We need a rim that closes the upper half of a drone's hub between its side cover and its canopy. The datum is the hub's centre in the plane of the arms' axes.

The hub's plan has corners at (±165, ±34), (±135, ±72), (±126, ±118) and (±44, ±165). The lower cover ends at height -0.2, its wall lying 2 to 4.5 mm inside that plan. The deck plate's top is at 26, its edge 11 mm inside the plan. The canopy lands on this part at height 28. It is held by eight M3 screws into the deck at (±40, ±140) and (±115, ±66), and needs a flat seat for a foam gasket 7 to 14 mm inside the plan. Six rubber collars with 44 mm necks pass at 0, 60 … 300 degrees. Clamp bolts with 7 mm heads stand on the deck, at 109 and 139 mm along each arm and 25 mm to either side; a key must reach them. Rain and spray, 1,500 a year.

The canopy's own screws can hold this rim too, so I give it no others. It is a 2 mm moulding in glass-filled nylon, clamped between canopy and deck.

The side wall starts 3.5 mm inside the hub's plan, where it stands over the lower cover's edge, and leans in another 2 mm by the top. That is about 4 degrees, so the core leaves easily. Six half-round notches close over the collars' necks. Under the wall a seam of 0.2 mm stays open to the lower cover; it is filled with silicone at assembly, to keep rain and spray out.

At the top a flat flange runs to 17 mm inside the plan. That supports the whole gasket with 3 mm to spare on its inner side. At each screw a 20 mm round pad reaches inward from the flange, so the canopy's bosses land on solid plastic. The pads at (±40, ±140) are centred only 11 mm from a clamp bolt's axis. There I cut 8.5 mm holes, which leave the heads free and let a key in with the shell in place.

The part in CadQuery (millimetres):

```python
"""Upper shell. Heights count from the ground under the drone: the plane of the arms' axes, the brief's height 0, is z = 514."""

import math
import cadquery as cq

ARMS = 6
ARM_ANGLES = [360 // ARMS * k for k in range(ARMS)]
ARM_Z = 514
CLEARANCE = {3: 3.4, 4: 4.5, 5: 5.5, 6: 6.6}
HUB_APOTHEM = 165
HUB_SHOULDER_X, HUB_WAIST, HUB_SIDE_Y = 126, (135, 72), 34
PLATE_T = 2
SADDLE_H = 24
SADDLE_R, SADDLE_BOLT_X, SADDLE_BOLT_Y = 124, 15, 25
UPPER_PLATE_Z = ARM_Z + SADDLE_H
DECK_Z = UPPER_PLATE_Z + PLATE_T
UPPER_WALL, UPPER_FLANGE_INSET = 2, 17
UPPER_SHELL = [(ARM_Z, 3.5), (DECK_Z + UPPER_WALL, 5.5)]
COLLAR_NECK_D = 44
COLLAR_X = (156, 163.5, 170)
CANOPY_SCREWS = [(sx * x, sy * y) for x, y in ((40, 140), (115, 66)) for sx in (1, -1) for sy in (1, -1)]


def polar(radius, degrees):
    return radius * math.cos(math.radians(degrees)), radius * math.sin(math.radians(degrees))


def turned(x, y, degrees):
    c, s = polar(1, degrees)
    return x * c - y * s, x * s + y * c


def post(places, d, z0, z1):
    """Round bosses or holes from z0 to z1."""
    return cq.Workplane("XY", origin=(0, 0, z0)).pushPoints(places).circle(d / 2).extrude(z1 - z0)


def outline_points(inset):
    """The hub's sixteen-sided plan, square to each arm, moved inward by inset."""
    nx, ny = polar(1, 60)
    quarter = [(HUB_APOTHEM, HUB_SIDE_Y), HUB_WAIST, (HUB_SHOULDER_X, (HUB_APOTHEM - nx * HUB_SHOULDER_X) / ny), (HUB_APOTHEM * (1 - ny) / nx, HUB_APOTHEM)]
    half = quarter + [(-x, y) for x, y in reversed(quarter)]
    ring = [cq.Vector(x, y) for x, y in half + [(-x, -y) for x, y in half]]
    points = []
    for k, corner in enumerate(ring):
        before, after = (corner - ring[k - 1]).normalized(), (ring[(k + 1) % len(ring)] - corner).normalized()
        inward = cq.Vector(-before.y - after.y, before.x + after.x) * (1 / (1 + before.dot(after)))
        points.append((corner + inward * inset).toTuple()[:2])
    return points


def hub_body(levels, wall=0):
    """A faceted solid through the hub's plan at two levels, each (height, inset)."""
    (z0, inset0), (z1, inset1) = levels
    return (
        cq.Workplane("XY", origin=(0, 0, z0))
        .polyline(outline_points(inset0 + wall)).close()
        .workplane(offset=z1 - z0)
        .polyline(outline_points(inset1 + wall)).close()
        .loft(ruled=True)
    )


def arm_way(angle):
    """One of the six round ways through the shells in which the collars sit."""
    start = COLLAR_X[0] - 8
    return (
        cq.Workplane("YZ", origin=(start, 0, ARM_Z))
        .circle(COLLAR_NECK_D / 2)
        .extrude(COLLAR_X[2] - start)
        .rotate((0, 0, 0), (0, 0, 1), angle)
    )


def saddle_bolts():
    return [turned(SADDLE_R + sx * SADDLE_BOLT_X, sy * SADDLE_BOLT_Y, a) for a in ARM_ANGLES for sx in (1, -1) for sy in (1, -1)]


def upper_shell_room(wall):
    return hub_body([(ARM_Z - 1, UPPER_SHELL[0][1] - 0.07), (DECK_Z + UPPER_WALL - wall, UPPER_SHELL[1][1] - 0.14)], wall)


flange_opening = (
    cq.Workplane("XY", origin=(0, 0, DECK_Z))
    .polyline(outline_points(UPPER_FLANGE_INSET)).close()
    .extrude(UPPER_WALL)
)

shell = (
    hub_body(UPPER_SHELL)
    .cut(upper_shell_room(UPPER_WALL))
    .cut(flange_opening)
    .union(post(CANOPY_SCREWS, 20, DECK_Z, DECK_Z + UPPER_WALL))
    .cut(post(CANOPY_SCREWS, CLEARANCE[3], DECK_Z, DECK_Z + UPPER_WALL))
    .cut(post(saddle_bolts(), 8.5, DECK_Z, DECK_Z + UPPER_WALL))
)
for angle in ARM_ANGLES:
    shell = shell.cut(arm_way(angle))

result = shell
```
